Under a stainless pressure cooker lies a layer of aluminium that spreads the heat. This part closes that layer in from below and is the face that stands on the hob. Heights are from the hob.
- The pot's floor is flat at height 5.6 out to radius 89.4, then turns up in a 12 mm round.
- The aluminium is about 5 mm thick, forged hot into the room between pot and cap, and bonds to both.
- The edge must meet the pot's round closely enough to be sealed to it, and leave no aluminium bare.
- It must heat on induction as well as on gas and ceramic, and cover a 180 mm zone.
- Heat and 90 kPa in the pot push the base down; it must not rock.
- It meets flames, salt water and scouring.
- 100,000 are needed a year.

Induction needs a magnetic metal and the sink needs a stainless one, so the cap is stainless 430. It is only a skin over the aluminium, so 0.6 mm is enough, and it is blanked, drawn and trimmed.

The bottom isn't flat. From a level middle of 20 mm radius it slopes down 0.6 mm to the rim, so the cold cooker stands on a ring about 193 mm across. That covers the 180 mm zone, and the middle has room to sink before the base can rock.

The corner is 1.5 mm inside, two and a half times the sheet, which draws without splitting. The wall leans out 8° and ends 11 mm up, where its inside meets the pot's round at radius 99.4. There the edge lies against the pot for a laser seam, and the aluminium is shut in.

CAD program (CadQuery, mm):

```python
"""Base cap."""

from math import atan2, cos, radians, sin, sqrt, tan
import cadquery as cq

CAP_T = 0.6
POT_R, POT_TAPER, POT_CORNER = 111, 3.5, 12
CAP_H, CAP_TAPER, CAP_CORNER = 11, 8, 1.5
SPREADER_T, DISH, DISH_R = 5, 0.6, 20  # the hob face is hollow, so it stands flat when hot and under pressure
FLOOR_Z = CAP_T + SPREADER_T
RIM_Z = 174


def wall_r(z):
    """The outside radius of the pot at height z."""
    return POT_R - (RIM_Z - z) * tan(radians(POT_TAPER))


def bend(corner, radius, angle_in, angle_out):
    """The ends of a rounded corner, on the inside and on the outside of the sheet."""
    reach = radius * tan(abs(angle_out - angle_in) / 2)
    inside, outside = [], []
    for angle, along in ((angle_in, -reach), (angle_out, reach)):
        x, z = corner[0] + along * cos(angle), corner[1] + along * sin(angle)
        inside.append((x, z))
        outside.append((x + CAP_T * sin(angle), z - CAP_T * cos(angle)))
    return inside, outside


# The inside of the cap; its wall meets the round of the pot's bottom at CAP_H
foot_r = wall_r(FLOOR_Z) - POT_CORNER * tan(radians(45 - POT_TAPER / 2))
seam_r = foot_r + sqrt(POT_CORNER**2 - (FLOOR_Z + POT_CORNER - CAP_H) ** 2)
corner_r = seam_r + (CAP_T - CAP_H) * tan(radians(CAP_TAPER))

floor_angle = atan2(-DISH, corner_r - DISH_R)
wall_angle = radians(90 - CAP_TAPER)
dish_in, dish_out = bend((DISH_R, CAP_T + DISH), 1000, 0, floor_angle)
corner_in, corner_out = bend((corner_r, CAP_T), CAP_CORNER, floor_angle, wall_angle)

result = (
    cq.Workplane("XZ")
    .moveTo(0, CAP_T + DISH)
    .lineTo(*dish_in[0])
    .tangentArcPoint(dish_in[1], relative=False)
    .lineTo(*corner_in[0])
    .tangentArcPoint(corner_in[1], relative=False)
    .lineTo(seam_r, CAP_H)
    .lineTo(seam_r + CAP_T / cos(radians(CAP_TAPER)), CAP_H)
    .lineTo(*corner_out[1])
    .tangentArcPoint(corner_out[0], relative=False)
    .lineTo(*dish_out[1])
    .tangentArcPoint(dish_out[0], relative=False)
    .lineTo(0, DISH)
    .close()
    .revolve(360, (0, 0, 0), (0, 1, 0))
)
```
